Requirements for the pin on which the locking pawl of a pair of hose pliers turns:

- It spans a handle channel with 1.5 mm cheeks, 14 mm over the outside and 11 mm inside.
- The pawl between them is itself a channel, 9.6 mm wide, with 2 mm cheeks. It turns through up to 23.5° at every release, under a light spring, and must never be nipped.
- The lock's pull is 540 N across the pin, passed from the pawl's cheeks to those of the handle.
- Holes in both pieces are cut to suit.
- The pin goes in from one side, with the pawl already in place, and is fastened for good.
- The outside lies next to the user's fingers, so no sharp ends.
- 50,000 a year, in oil and damp.

The handle's cheeks are thin and wide apart, so fastening a plain pin would pull them in onto the pawl. A shoulder prevents it: 5 mm in diameter and 12.5 mm long, it passes the first cheek and the pawl and stops against the inside of the second cheek. A 4 mm end goes through that cheek and is spun over. The inside stays 11 mm wide, and the pawl keeps 0.7 mm on each side.

Each pawl cheek loads the pin 2.45 mm from the handle cheek beside it: 270 × 2.45 / 12.3 mm³ = 54 MPa in bending. Low-carbon cold-heading steel (C10C) carries that easily and is soft enough to spin.

The head is a smooth dome, 10 mm across and 2 mm high, and the tail is rounded as it is spun, so neither catches a finger. Zinc plating guards against damp.

The model, in OpenSCAD:

```openscad
// Pawl rivet.

$fn = 96;

sheet = 1.5;  // cheeks of the handle
grip_w = 14;
set_ratio = 1.5;  // spun tails
set_h = 2;
head_rim = 0.4;

function arc(centre, r, from, to) =
    let (n = ceil($fn * abs(to - from) / 360))
    [for (i = [0:n])
        let (a = from + (to - from) * i / n)
        centre + r * [cos(a), sin(a)]];

function shank(steps, i = 0, z = 0) =
    i == len(steps) ? [] :
    let (r = steps[i][0] / 2, end = z - steps[i][1])
    concat([[r, z], [r, end]], shank(steps, i + 1, end));

// Domed rivet that hangs from z = 0, with its tail spun over.
module rivet(head_d, head_h, steps) {
    points = shank(steps);
    tip = points[len(points) - 1];
    r = set_ratio * tip[0];
    z = tip[1];
    dome_h = head_h - head_rim;
    dome_r = (pow(head_d / 2, 2) + pow(dome_h, 2)) / (2 * dome_h);
    tail_r = 0.75 * set_h;

    rotate_extrude()
        polygon(concat(
            arc([0, head_h - dome_r], dome_r, 90, 90 - asin(head_d / 2 / dome_r)),
            [[head_d / 2, 0]],
            points,
            [[r, z]],
            arc([r - tail_r, z - set_h + tail_r], tail_r, 0, -90),
            [[0, z - set_h]]
        ));
}

rivet(head_d = 10, head_h = 2, steps = [[5, grip_w - sheet], [4, sheet]]);
```
